We need the upright that carries the front boom of a small classroom robot. It stands on a cross beam's 2 mm web and holds the boom's underside 24 mm above it.

Take the middle of the web's upper face as datum, with x across the robot. The web has two 4.2 mm holes at x = ±8 mm, and M4 x 10 screws come up through them. The boom is 8 mm thick, with holes at the same x, and M4 x 18 screws come down through it. The boom reaches 104 mm forward of the screws' line.

Pupils lift the whole robot by the boom's front end, which puts 11 N there. They also bolt accessories to its front with M4 screws on an 8 mm grid. Use is indoors. We build 10,000 a year.

The lift tips the post with 11 x 104 = 1,144 N mm. A length of 24 x 8 mm profile takes that easily, so the screws decide. The post tips about an edge 4 mm from their line, which puts 1,144 / 4 / 2 = 143 N on each, and the direct pull adds 5.5 N.

I saw the post from an extruded 6063-T6 profile. Two 3.3 mm ports, 16 mm apart, come with the extrusion and are tapped M4 from both ends, 12 mm deep each way. No deep holes need drilling.

Cross holes of 4.2 mm at heights of 4, 12 and 20 mm carry on the grid. They cut through the ports, so with the end screws in only the middle pair is left for accessories. M4 x 18 screws from above end at a height of 14 mm, 0.1 mm inside these holes, and one that is 0.2 mm too long stops an accessory's screw. So I choose M4 x 16 there in place of the brief's M4 x 18. They end at 16 mm, 1.9 mm clear of the middle pair, and have 8 mm in the post, like the lower ones. The robot gets one more length of screw for it. Of each screw's 8 mm in the post, only about 3.8 mm keeps its full thread. Half of that thread cylinder is 24 mm², so the stress is 6 MPa, which I accept.

One broad face has a groove 3.4 mm wide and 5.5 mm deep.

The part in CadQuery (millimetres):

```python
"""Post."""

import cadquery as cq

GRID = 8
HOLE = 4.2  # passes an M4 screw or a 4 mm shaft
M4 = 4
PORT_D = 3.3  # screw port of an extruded profile, the core size of M4
SLIDE_W, SLIDE_T = 24, 8
SLIDE_GROOVE_W, SLIDE_GROOVE_DEEP = 3.4, 5.5
SLIDE_THREAD = 12
POST_L = 24  # M4 x 10 screws from below and M4 x 16 from above leave the middle cross holes free


def slide_holes(length):
    return [(k + 0.5) * GRID for k in range(length // GRID)]


def slide_profile(length):
    """The extruded 24 x 8 profile, with a screw groove on +y and two screw ports."""
    return (
        cq.Workplane("XY")
        .box(SLIDE_W, SLIDE_T, length, centered=(True, True, False))
        .edges("|Z")
        .fillet(0.8)
        .faces(">Z")
        .workplane(origin=(0, 0, 0))
        .pushPoints([(0, SLIDE_T / 2)])
        .slot2D(2 * SLIDE_GROOVE_DEEP, SLIDE_GROOVE_W, 90)
        .cutThruAll()
        .faces(">Z")
        .workplane(origin=(0, 0, 0))
        .pushPoints([(-GRID, 0), (GRID, 0)])
        .hole(PORT_D)
    )


length = POST_L
beam = slide_profile(length)

for end in ("<Z", ">Z"):
    beam = (
        beam.faces(end)
        .workplane(origin=(0, 0, 0))
        .pushPoints([(-GRID, 0), (GRID, 0)])
        .hole(M4, SLIDE_THREAD)
    )

cross_holes = (
    cq.Workplane("XZ")
    .pushPoints([(x, z) for x in (-GRID, GRID) for z in slide_holes(length)])
    .circle(HOLE / 2)
    .extrude(SLIDE_T, both=True)
)

result = beam.cut(cross_holes)
```
